Once a month the filter in front of an air shower's blower is taken out for washing, and a hand could then reach the wheel, which runs at 2800 rpm; a guard over the blower's inlet must prevent that and still pass 0.142 m³/s with little loss. It lies on the front face of an inlet ring of 240 mm outside diameter, whose mouth is 174 mm wide and narrows to 156, and which has three M5 fixing points evenly spaced on a 225 mm circle; past the end of this throat, the blades lie bare from about 14 mm behind that face. The air comes from the shower's chamber through that filter, at 15 to 35 °C, and the yearly need is 240.

Fingers and air want opposite things here: narrow gaps, but many of them. I cut nine ring-shaped slots, each 6 mm wide, at every 9 mm of radius from 14 to 86 mm. Between them stand rings only 3 mm wide, and six spokes of 4 mm tie these together.

Slots of 8 mm would stop a finger 12 mm thick, but not its tip. ISO 13857 asks for 20 mm between an 8 mm slot and the danger, and the blades lie bare 14 + 2 = 16 mm behind the guard's front, which is 4 mm short. For a 6 mm slot 10 mm is enough, so the guard has 6 mm to spare.

Inside the 174 mm mouth about 14,600 mm² stays open, so the air passes at 0.142 / 0.0146 = 9.7 m/s. The 156 mm throat behind it already needs 7.4 m/s, so the guard adds little.

The guard is a flat disc of 2 mm DC01. At that gauge the thin rings stay stiff between spokes, with at most 85 mm of arc from one to the next. Laser cutting makes all slots in one pass and needs no welding, as a wire guard would.

The disc is 240 mm across like the ring under it, with three 5.5 mm holes on the 225 mm circle. Zinc plating covers the many cut edges in a thin, even layer.

The model, in CadQuery:

```python
"""Inlet guard. It keeps fingers from the wheel while the pre-filter is out for washing"""

import math
import cadquery as cq

PLATE = 2
CLEAR = {3: 3.4, 4: 4.5, 5: 5.5, 6: 6.6, 8: 9}


def row(count, pitch, middle=0):
    return [middle + (k - (count - 1) / 2) * pitch for k in range(count)]


def polar(radius, degrees):
    return radius * math.cos(math.radians(degrees)), radius * math.sin(math.radians(degrees))


def ring(count, diameter, start=0):
    return [polar(diameter / 2, start + 360 * k / count) for k in range(count)]


SLOT_W = 6  # ISO 13857 asks for 10 mm from such a slot to the blades, which lie 16 mm behind the guard's front
WHEEL_D = 200
BELL_D = 240
BELL_SCREWS = ring(3, 225)
GUARD_RINGS, GUARD_SPOKE = row(9, 9, 50), 4

spokes = cq.Workplane("XY")
for angle in row(3, 60):
    spoke = cq.Workplane("XY").rect(WHEEL_D, GUARD_SPOKE).extrude(PLATE)
    spokes = spokes.union(spoke.rotate((0, 0, 0), (0, 0, 1), angle))

guard = cq.Workplane("XY").circle(BELL_D / 2).extrude(PLATE)
for radius in GUARD_RINGS:
    slot = (
        cq.Workplane("XY")
        .circle(radius + SLOT_W / 2)
        .circle(radius - SLOT_W / 2)
        .extrude(PLATE)
    )
    guard = guard.cut(slot.cut(spokes))

result = (
    guard.faces(">Z")
    .workplane(origin=(0, 0, 0))
    .pushPoints(BELL_SCREWS)
    .hole(CLEAR[5])
)
```
